Inside a lifting column a toothed belt runs up and down beside a slot through which an arm reaches out. Keep belt and cables apart from that slot, and carry the brush that closes it.

Zero is the belt loop's centre line at the column's floor; x points to the slot, y to the back.
- Pulley flanges reach x = 18.
- Floor and top plate are 1,105 mm apart. Each has an M4 thread at x = 32.5, y = 0.
- The arm's bridge passes at y = −20 and further forward, from height 223 to 1,093.
- The brush's back lies at y = 15.5. Its M4 threads are at x = 39.5, heights 235, 495, 755 and 1,015.
- A motor plate stands at y = 20, up to height 119. The column's back wall is at y = 28.5.

The only load is the bristles' drag. Some fat mist gets in. One per machine, 200 a year.

A long strip between belt and slot does both jobs if one edge is folded to hold the brush. I cut it from 1.5 mm stainless 304 and fold it.

The strip stands at x = 21.5, so it clears the pulley flanges by 3.5 mm. Its front edge is at y = −8, 12 mm behind the passing bridge. Both ends are folded 17 mm toward the slot and lie against floor and top plate, each with one M4 screw. At 1,105 mm, exactly the gap, the strip would have no play to slide in between the two fixed plates. So I make it 1,104 mm high; the top screw then draws the folded end up the last 1 mm against the plate.

The back edge is folded through 90° into a flange that meets the brush's back at y = 15.5, with four 4.5 mm holes. This fold also stiffens the strip, which at 1.1 m long would otherwise flap into the belt. The flange starts at a height of 130 mm, above the motor plate, and ends at 1,080 mm.

The part in build123d (millimetres):

```python
"""Belt guard. Stands between the column's slot and the belt with its two pulleys; its flange carries the slot brush.

The origin is the middle of the column's front, at ground level; the brief's zero lies at x = 10.5, y = 147, z = 40.
"""

import math
from itertools import pairwise
from build123d import *

CUT = Mode.SUBTRACT
FACING = {"+z": Rot(0, 0, 0), "-z": Rot(180, 0, 0), "+x": Rot(0, 90, 0), "-x": Rot(0, -90, 0), "+y": Rot(-90, 0, 0), "-y": Rot(90, 0, 0)}


def grid(facing, xs, ys, zs):
    """Seats at every combination of the coordinates; each looks out of the work along its own z."""
    xs, ys, zs = (v if isinstance(v, (list, tuple)) else [v] for v in (xs, ys, zs))
    return [Pos(x, y, z) * FACING[facing] for x in xs for y in ys for z in zs]


def seat(facing, x, y, z):
    return Pos(x, y, z) * FACING[facing]


def row(middle, pitch, count=2):
    return [middle + pitch * (k - (count - 1) / 2) for k in range(count)]


THIN = 1
SKIN = 1.5
WALL = 2
PLATE = 3
HEAVY = 4
PAD = 8
BEND_RADIUS = {THIN: 1, SKIN: 1.5, WALL: 2, PLATE: 4, HEAVY: 5}
CLEAR = {3: 3.4, 4: 4.5, 5: 5.5, 6: 6.6, 8: 9, 12: 13}
FEED_CHAIN = dict(width=30, height=32, link=30, links=12, radius=75, bundle=20, screws=grid("-z", 0, row(0, 16), 0))
BASE = Pos(0, 0, 0)
CHAIN_FLOOR = 9
COLUMN_TOP = 1153
SPINE_BOTTOM = 40
SPINE_TOP = COLUMN_TOP - PAD
BELT_Y = 147
BELT_GUARD_X = 32
BELT_GUARD_TOP = SPINE_TOP - 1  # play to slide in under the top plate; the screw draws the end up
BELT_GUARD_SCREWS = [seat(facing, BELT_GUARD_X + 11, BELT_Y, z) for facing, z in [("+z", SPINE_BOTTOM + SKIN), ("-z", BELT_GUARD_TOP - SKIN)]]
BRUSH_X, BRUSH_Y, BRUSH_Z = 50, BELT_Y + 14 + SKIN, (250, 1080)
BRUSH_SCREWS = grid("+y", BRUSH_X, BRUSH_Y + SKIN, row(sum(BRUSH_Z) / 2, 260, 4))
TAIL_Z = CHAIN_FLOOR + 2 * FEED_CHAIN["radius"] - HEAVY


def outline(corners):
    """A sketch through corners (x, y) or (x, y, radius)."""
    with BuildSketch(mode=Mode.PRIVATE) as sketch:
        Polygon(*[c[:2] for c in corners], align=None)
        for x, y, radius in (c for c in corners if len(c) > 2 and c[2]):
            fillet(sketch.vertices().sort_by_distance((x, y, 0))[0], radius)
    return sketch.sketch


def rect(x0, x1, y0, y1, radius=0):
    return [(x0, y0, radius), (x1, y0, radius), (x1, y1, radius), (x0, y1, radius)]


def folded(line, t):
    """Section of sheet folded along a line; the metal lies to the left of it."""
    points, r = [Vector(p) for p in line], BEND_RADIUS[t]
    normals = [(b - a).normalized().rotate(Axis.Z, 90) for a, b in pairwise(points)]
    mitres = [normals[0], *((m + n) / (1 + m.dot(n)) for m, n in pairwise(normals)), normals[-1]]
    radii = [(0, 0), *((r + t, r) if m.cross(n).Z > 0 else (r, r + t) for m, n in pairwise(normals)), (0, 0)]
    near = [(p.X, p.Y, radius[0]) for p, radius in zip(points, radii)]
    far = [(p.X + m.X * t, p.Y + m.Y * t, radius[1]) for p, m, radius in zip(points, mitres, radii)]
    return near + far[::-1]


def pad(shape, along, start, end, mode=Mode.ADD):
    """Extrudes a sketch along "x" (drawn in y, z), "y" (in x, z), "z", or the z of a seat."""
    sketch = outline(shape) if isinstance(shape, list) else shape
    if isinstance(along, str):
        plane, sign = {"x": (Plane.YZ, 1), "y": (Plane.XZ, -1), "z": (Plane.XY, 1)}[along]
    else:
        plane, sign = Plane(along), 1
    extrude(sketch.moved(plane.offset(sign * start).location), amount=end - start, dir=plane.z_dir * sign, mode=mode)


def rod(d, start, end, seats=(BASE,), mode=Mode.ADD):
    with Locations(*[s * Pos(0, 0, (start + end) / 2) for s in seats]):
        Cylinder(d / 2, end - start, mode=mode)


def bore(d, start, end, seats=(BASE,)):
    rod(d, start, end, seats, CUT)


def drill(seats, d, depth):
    bore(d, -depth, 0, seats)


def flange(root, span, t, angle, leaf):
    """Folds a leaf from a sheet's edge, and gives its datum. The root lies under the edge, x along it and y out of the sheet."""
    centre = t + BEND_RADIUS[t] if angle > 0 else -BEND_RADIUS[t]
    hinge = Plane(root * Pos(0, 0, centre))
    edge = outline(rect(*span, 0, t)).moved(root * Plane.XZ.location)
    revolve(edge, Axis(hinge.origin, hinge.x_dir * math.copysign(1, angle)), abs(angle))
    datum = root * Pos(0, 0, centre) * Rot(angle, 0, 0) * Pos(0, 0, -centre)
    pad(leaf if isinstance(leaf, list) else rect(*span, 0, leaf), datum, 0, t)
    return datum


with BuildPart() as piece:
    x, back = BELT_GUARD_X, BELT_Y + 14
    pad(folded([(x + 17, BELT_GUARD_TOP), (x, BELT_GUARD_TOP), (x, SPINE_BOTTOM), (x + 17, SPINE_BOTTOM)], SKIN), "y", BELT_Y - 8, back)
    flange(seat("+x", x, back, 0), (25 - SPINE_TOP, -TAIL_Z - 15), SKIN, 90, 22)
    drill(BELT_GUARD_SCREWS + BRUSH_SCREWS, CLEAR[4], SKIN)

result = piece.part
```
